Between the slow cam shaft of a toy motor and its fast escape wheel sits one arbor that speeds up the motion twice. Datum: this arbor's axis, z toward the knob.

- Driven by the cam gear: 28 teeth, module 0.3, 20°, shift −0.45, 5.4 mm away, z = 2.7 to 3.7. This part turns 3.5 times as fast.
- Drives the escape pinion: 8 teeth, shift +0.45, 4.8 mm away, z = −2.2 to −0.9, three times as fast again.
- The escape wheel's teeth turn just below, up to z = −2.2, and must not be touched.
- A partition, z = −0.8 to 0.2, is lowered over the part after it is in place, and has a 3.7 mm hole.
- Bearings: 1.1 mm holes in ABS walls, inner faces at z = ±4.0, 1 mm thick.
- Torque up to 0.44 N mm, about 9 turns a second, a trace of grease.
- Yearly quantity 100,000.

Both ratios follow from the neighbours: an 8-tooth pinion for the cam gear and a 24-tooth gear for the escape pinion, all at module 0.3. The pinion is shifted out by 0.45, which thickens its few teeth, and the gear is shifted in by as much. Both centre distances stay standard.

The two lie on opposite sides of the partition. A barrel 3.3 mm across joins them through the hole, with 0.2 mm clear all round. It is slightly larger than the pinion's 3.18 mm, so the partition slips over the pinion without catching.

The gear is 1.0 mm thick, from z = −1.9 to −0.9. That leaves 0.3 mm to the escape wheel's teeth and 0.1 mm to the partition.

Pivots of 1.0 mm are moulded on. The tooth force is only 0.44 / 1.2 = 0.37 N, so steel pins are not needed. Acetal runs on ABS with little friction, and one moulding keeps gear, pinion and pivots in line.

The part in CadQuery (millimetres):

```python
"""Intermediate gear. Its barrel reaches through the partition and ends in the pinion that the cam gear drives."""

import math
import cadquery as cq

LEAD = 0.2
PLAY = 0.1
WALL, CASE_X = 1.0, 5.0  # its outer faces lie at plus and minus CASE_X
FLOOR_X = CASE_X - WALL
SPRING_W = 3.0
PART_LO = -FLOOR_X + SPRING_W + 2 * PLAY  # faces of the partition
PART_HI = PART_LO + WALL
MODULE, PRESSURE, BACKLASH, TOOTH_ROOT_R = 0.3, 20, 0.06, 0.08
SHIFTED_OUT, SHIFTED_IN = (0.45, 0.85, 1.6), (-0.45, 1.35, 1.25)
MID_PINION = 8
MID_TEETH = 24
GEAR_T = 1.0
PIVOT_D = 1.0
PIVOT_L = 0.9
COLLAR_D = 1.6
MID_BARREL_D = 3.3
CLUTCH_LO = PART_HI + PLAY
CLUTCH_T, WEB_T = 1.3, 0.8
WEB_LO = CLUTCH_LO + CLUTCH_T
DRIVE_HI = WEB_LO + WEB_T
MID_GEAR_LO = PART_LO - PLAY - GEAR_T


def polar(r, angle):
    return r * math.cos(math.radians(angle)), r * math.sin(math.radians(angle))


def level(z):
    return cq.Workplane("XY", origin=(0, 0, z))


def turned(profile):
    """A body of revolution about z through the (radius, z) corners of its outside."""
    points = [(0, profile[0][1]), *profile, (0, profile[-1][1])]
    return cq.Workplane("XZ").polyline(points).close().revolve(360, (0, 0, 0), (0, 1, 0))


def arbor(low, high):
    """A collar between two walls, with a pivot at each end."""
    r, tip = PIVOT_D / 2, LEAD / 2
    return turned([(r - tip, low - PIVOT_L - PLAY), (r, low - PIVOT_L - PLAY + tip), (r, low), (COLLAR_D / 2, low),
                   (COLLAR_D / 2, high), (r, high), (r, high + PIVOT_L + PLAY - tip), (r - tip, high + PIVOT_L + PLAY)])


def gear(teeth, form, low, thickness):
    """Involute teeth, the first on +x."""
    (shift, addendum, dedendum), alpha = form, math.radians(PRESSURE)
    pitch = MODULE * teeth / 2
    base, root, tip = pitch * math.cos(alpha), pitch + MODULE * (shift - dedendum), pitch + MODULE * (shift + addendum)
    involute = lambda a: math.tan(a) - a
    thick = MODULE * (math.pi / 2 + 2 * shift * math.tan(alpha)) - BACKLASH / 2
    half = lambda r: math.degrees(thick / (2 * pitch) + involute(alpha) - involute(math.acos(min(base / r, 1))))
    radii = [base + (tip - base) * f for f in (0, 0.2, 0.6, 1)]
    wheel = level(low).moveTo(*polar(root, half(base) - 360 / teeth))
    for angle in (360 * k / teeth for k in range(teeth)):
        rising = [polar(r, angle - half(r)) for r in radii]
        falling = [polar(r, angle + half(r)) for r in reversed(radii)]
        wheel = (
            wheel.lineTo(*polar(root, angle - half(base)))
            .lineTo(*rising[0])
            .spline(rising[1:], includeCurrent=True)
            .lineTo(*falling[0])
            .spline(falling[1:], includeCurrent=True)
            .lineTo(*polar(root, angle + half(base)))
        )
    return (
        wheel.close()
        .extrude(thickness)
        .edges("|Z")
        .filter(lambda e: math.hypot(e.Center().x, e.Center().y) < root + 0.001)
        .fillet(TOOTH_ROOT_R)
    )


barrel = level(MID_GEAR_LO + GEAR_T).circle(MID_BARREL_D / 2).extrude(DRIVE_HI - MID_GEAR_LO - GEAR_T)

result = (
    arbor(PLAY - FLOOR_X, FLOOR_X - PLAY)
    .union(gear(MID_TEETH, SHIFTED_IN, MID_GEAR_LO, GEAR_T))
    .union(barrel)
    .union(gear(MID_PINION, SHIFTED_OUT, DRIVE_HI, FLOOR_X - PLAY - DRIVE_HI))
)
```
